One through axle drives both wheels at one end of a shuttle. Distances run from its middle.

On each side a self-aligning bearing, 25 mm bore, fills 315 to 333 and must be held from the inside. A 1 mm shim follows, then a wheel hub of 25 mm bore from 334 to 355, with an 8 mm keyway. An M8 end screw with a 34 mm washer must clamp the hub. On one side a toothed pulley of 30 mm bore, with an 8 mm keyway, fills 160 to 196. It already hangs in its belt when the axle is pushed through endwise.

The belt pulls with 1.5 kN and brings up to 60 N m. A wheel bears up to 1.2 kN at 353. Wheels must come off by hand in service, while the bearings stay tight. The warehouse is dry. Yearly need: 300.

The pulley's bore suggests the stock: 30 mm bright C45 bar, drawn to h9, good enough to carry the pulley as it is. Only the ends are turned, so some 630 mm of length needs no turning, and the axle slides through the waiting pulley.

The belt bends the axle most. With bearing centres at ±324 and the pull at 178, the moment is 1,500 × 146 × 502 / 648 = 170 N m. Less its keyway, the section has about 2,290 mm³: 74 MPa, modest for C45.

Each end steps down to 25 mm at 315, and that shoulder holds the bearing. The seat is 25.01 mm for a tight ring; beyond it the axle eases to 24.97, so the wheel slides off by hand.

The axle ends at 354.5, half a millimetre inside the hub, so the M8 screw clamps the hub and not the axle. Keyways 18 mm long serve the wheels, and one of 28 mm serves the pulley.

The model, in CadQuery:

```python
"""Drive axle."""

import cadquery as cq

SIDE_X = 355  # inside of the side panels
STANDOFF = 25
PITCH = {2: 0.4, 3: 0.5, 4: 0.7, 5: 0.8, 6: 1, 8: 1.25, 10: 1.5}
CHEEK_X = SIDE_X - STANDOFF
AXLE_D = 25
AXLE_BODY_D = 30
SPACER_T = 4
WHEEL_HUB = 21
WHEEL_X = CHEEK_X + SPACER_T
WHEEL_KEY, PULLEY_KEY = (8, 7, 18), (8, 7, 28)  # DIN 6885
KEYWAY = {5: (3, 2.3), 6: (3.5, 2.8), 8: (4, 3.3)}  # DIN 6885: depth in the shaft and in the hub, by width
WHEEL_KEY_AT = SPACER_T + 9.5  # from CHEEK_X to the middle of the key
SEAT = WHEEL_HUB - 0.5  # the axle ends short of the hub, so that the end screw clamps
BEARINGS = {6205: (25, 33.6, 52, 15), 2205: (25, 33.6, 52, 18), 6003: (17, 22.8, 35, 10), 6802: (15, 17.9, 24, 5), "F6802": (15, 17.9, 24, 5)}  # bore, inner ring, outside, width
BEARING_W = BEARINGS[6205][3]
BEARING_PROUD = BEARINGS[2205][3] - BEARING_W  # the through axle's self-aligning bearings stand out of their housings
SLIP = 0.03
TIGHT = 0.01
BELT_8M = dict(pitch=8, width=30, teeth=60, pulleys=(24, 32), back=1.9, land=0.69, depth=3.4)
MOTOR_PLATE_X = 140
MOTOR_PLATE_T = 6
SLIDE_T = 10
SLIDE_X = MOTOR_PLATE_X + MOTOR_PLATE_T
TRAVEL_BELT_X = SLIDE_X + SLIDE_T + 4


def turned(profile):
    """A half section of (radius, z) points, revolved about z."""
    return cq.Workplane("XZ").polyline(profile).close().revolve(360, (0, 0, 0), (0, 1, 0))


def tap(end, d, depth):
    """A blind tapped hole down from z = end, drilled two pitches deeper than the thread."""
    drill_r, bottom = (d - PITCH[d]) / 2, end - depth - 2 * PITCH[d]
    return turned([
        (0, end),
        (d / 2, end),
        (d / 2, end - depth),
        (drill_r, end - depth),
        (drill_r, bottom),
        (0, bottom - 0.6 * drill_r),  # the drill's cone
    ])


def keyseats(places, d, key):
    """Closed keyways along z in the +x side of a shaft."""
    width, _, length = key
    return (
        cq.Workplane("YZ")
        .workplane(offset=d / 2 - KEYWAY[width][0])
        .pushPoints([(0, z) for z in places])
        .slot2D(length, width, 90)
        .extrude(d / 2)
    )


PULLEY_8M_L = BELT_8M["width"] + 6


def axle_end(start, seat=SEAT):
    """From a bearing seat that ends at start, over the spacer and the hub's seat, to the axis."""
    tight, slip, end = (AXLE_D + TIGHT) / 2, (AXLE_D - SLIP) / 2, start + SPACER_T + seat
    return [(tight, start), (slip, start + 1), (slip, end - 0.5), (slip - 0.5, end), (0, end)]


def flipped(profile):
    return [(r, -z) for r, z in profile[::-1]]


shoulder = CHEEK_X - BEARING_W
half = [((AXLE_BODY_D - SLIP) / 2, shoulder), ((AXLE_D + TIGHT) / 2, shoulder), *axle_end(CHEEK_X + BEARING_PROUD, SEAT - BEARING_PROUD)]
end_tap = tap(WHEEL_X + SEAT, 8, 16)
axle = (
    turned(flipped(half) + half)
    .cut(keyseats([-CHEEK_X - WHEEL_KEY_AT, CHEEK_X + WHEEL_KEY_AT], AXLE_D, WHEEL_KEY))
    .cut(keyseats([TRAVEL_BELT_X + PULLEY_8M_L / 2], AXLE_BODY_D, PULLEY_KEY))
    .cut(end_tap)
    .cut(end_tap.mirror("XY"))
)

result = axle
```
